Design the idle spindle that carries one end of a rotating fixture.

Datum: the front bearing's front face; z runs to the rear.
- Two 6212 bearings (60 mm bore) at z = 0 to 22 and 82 to 104; spacer between them; M60 × 2 locknut, 11 mm wide, behind.
- Housing: 134 mm bore in front of z = −25, then 90 mm. The spindle slides up to 6 mm forward.
- Faceplate: back at z = −48, front at −72, 42 mm bore. M10 screws at −30, 0 and 30° on a 104 mm circle and M8 at ±21° on a 62 mm circle, all repeated every 120°.
- An air coupling and a socket, each M16 × 1.5 and 12 mm high, must stay below the faceplate's front. An 8 mm hose and a 5 mm cable reach them from a rotary union, which screws in at the rear with M20.

Radial load 2.45 kN at the faceplate's front. Dusty. 120 a year.

Two services must run through the middle of a loaded shaft, so the spindle is hollow: 180 mm long, turned from C45 bar. A 17.5 mm bore takes hose and cable side by side. It is also the drill size for the union's M20 thread at the rear.

Two ports are drilled 55 mm deep from the nose, 21 mm apart, and break into that bore. The nose ends at z = −58, so the 12 mm fittings stay 2 mm under the faceplate's front.

The flange is 130 mm across and 21 mm thick. It holds 17 mm deep M10 holes without breaking through, and turns in the housing's mouth with a 2 mm gap that hinders dust. A 72 mm shoulder locates the front bearing.

At that bearing's middle the load has an 83 mm lever: 204 N m, about 10 MPa in a 60 mm shaft. Journal and thread are cut in one chucking, so the locknut pulls square. Blackening leaves the fits as they are.

The part in FreeCAD (millimetres):

```python
"""Tailstock spindle. Here z = 0 lies 2 mm behind the brief's datum: the front bearing's front face is at z = -2."""

import FreeCAD as App
import Part
from FreeCAD import Vector
from math import cos, radians, sin


def polar(radius, angle):
    return radius * cos(radians(angle)), radius * sin(radians(angle))


def ring(radius, count, start=0):
    return [polar(radius, start + 360 * k / count) for k in range(count)]


FACEPLATE_GAP = 2000
FLOAT = 6  # the tailstock rests drawn back by half of this, and a fixture's screws pull it forward
HEAD_FACE_Y = -1095
TAIL_FACE_Y = HEAD_FACE_Y + FACEPLATE_GAP + FLOAT / 2
LEAD = 0.5  # lead-in chamfer
PLAY = 0.04
FACEPLATE_T = 24
TAIL_WEB_Y = 982
PLATE_SCREWS_OUT = [polar(52, c + a) for c in (0, 120, 240) for a in (-30, 0, 30)]
PLATE_SCREWS_IN = [polar(31, c + a) for c in (0, 120, 240) for a in (-21, 21)]
PLATE_BACK = TAIL_FACE_Y + FACEPLATE_T - TAIL_WEB_Y
BEARING, BEARING_Z = (60, 110, 22), (-2, 80)  # 6212
SPINDLE_FLANGE, SPINDLE_PILOT, SPINDLE_END, SPINDLE_BORE, SPINDLE_TAP = 130, 42, 120, 17.5, 25
HOUSING_STEP = -27
SPINDLE_BACK, SPINDLE_NOSE = HOUSING_STEP - 2, PLATE_BACK - 10
PORTS, PORT_THREAD, PORT_PITCH, PORT_TAP, PORT_DEEP, BORE_END = ring(10.5, 2, 180), 16, 1.5, 13, 55, SPINDLE_NOSE + 22


def holes(shape, points, d, z, depth):
    """Cuts upright holes that reach from z up to z + depth."""
    return shape.cut([Part.makeCylinder(d / 2, depth, Vector(x, y, z)) for x, y in points])


def turn(profile):
    """Revolves a profile of radii and heights about the z axis."""
    points = [Vector(r, 0, z) for r, z in profile]
    face = Part.Face(Part.makePolygon(points + points[:1]))
    return face.revolve(Vector(0, 0, 0), Vector(0, 0, 1), 360)


SPINDLE_PROFILE = [(0, SPINDLE_NOSE), ((SPINDLE_PILOT - PLAY) / 2 - LEAD, SPINDLE_NOSE), ((SPINDLE_PILOT - PLAY) / 2, SPINDLE_NOSE + LEAD),
                   ((SPINDLE_PILOT - PLAY) / 2, PLATE_BACK), (SPINDLE_FLANGE / 2 - LEAD, PLATE_BACK), (SPINDLE_FLANGE / 2, PLATE_BACK + LEAD),
                   (SPINDLE_FLANGE / 2, SPINDLE_BACK - 1), (SPINDLE_FLANGE / 2 - 1, SPINDLE_BACK), (36, SPINDLE_BACK), (36, BEARING_Z[0]),
                   (BEARING[0] / 2, BEARING_Z[0]), (BEARING[0] / 2, SPINDLE_END - 1.5), (BEARING[0] / 2 - 1.5, SPINDLE_END),
                   (SPINDLE_BORE / 2, SPINDLE_END), (SPINDLE_BORE / 2, BORE_END), (0, BORE_END)]

part = turn(SPINDLE_PROFILE)
part = holes(part, PLATE_SCREWS_OUT, 10, PLATE_BACK, 17)
part = holes(part, PLATE_SCREWS_IN, 8, PLATE_BACK, 15)
part = holes(part, [(0, 0)], 20, SPINDLE_END - SPINDLE_TAP, SPINDLE_TAP)
part = holes(part, PORTS, PORT_THREAD - PORT_PITCH, SPINDLE_NOSE, PORT_DEEP)
part = holes(part, PORTS, PORT_THREAD, SPINDLE_NOSE, PORT_TAP)

result = part.removeSplitter()
Part.show(result)
```
